A satellite antenna stands on a thin mast beside the body of a spraying drone. This piece holds the mast upright on the frame plate and lets the antenna's cable down through the plate.

Requirements:
- mast: tube 8 mm outside, 6 mm inside, 114 mm long, with a 38 g antenna on top
- plate: 3 mm thick with a 10.3 mm hole, reachable from both sides; it is only 24 mm wide there
- cable: 3 mm, in a soft sleeve of 5 mm outside diameter, running straight down the middle
- must not loosen with rotor vibration or rust under pesticide
- 300 a year

All the features share one axis, so this is a turned piece, in aluminium 6061-T6 for low weight and no rust.

The mast sits 18 mm deep in an 8.1 mm socket, more than twice its diameter, which keeps it straight and gives a bond enough area. It stands on a floor 6 mm above the plate. Below the floor the bore narrows to 5 mm, to take the cable's sleeve.

A 20 mm flange, 3 mm thick, spreads the load and stays inside the 24 mm of plate. A cone joins it to the 12 mm boss, where a rocking mast bends the piece most.

Underneath is an M10 × 1 stud. The fine thread leaves almost 2 mm of wall round the bore, where a coarse one would cut deeper. At 9 mm it passes the plate and a 5 mm thin nut with 1 mm to spare. The nut is set with thread locker, as a plain one would shake loose.

The part in CadQuery (millimetres):

```python
"""Mast foot."""

import cadquery as cq

SLIP = 0.1
MAST_D = 8
MAST_FOOT = dict(flange=20, flange_t=3, boss=12, height=24, stud=10, stud_l=9, bore=5, floor=6)


def mast_foot():
    f = MAST_FOOT
    section = [(f["bore"] / 2, -f["stud_l"]), (f["stud"] / 2 - 0.7, -f["stud_l"]), (f["stud"] / 2, 0.7 - f["stud_l"]), (f["stud"] / 2, 0),
               (f["flange"] / 2, 0), (f["flange"] / 2, f["flange_t"]), (f["boss"] / 2, f["flange_t"] + 4), (f["boss"] / 2, f["height"] - 0.5),
               (f["boss"] / 2 - 0.5, f["height"]), ((MAST_D + SLIP) / 2, f["height"]), ((MAST_D + SLIP) / 2, f["floor"]), (f["bore"] / 2, f["floor"])]
    return cq.Workplane("XZ").polyline(section).close().revolve(360, (0, 0, 0), (0, 1, 0))


result = mast_foot()
```
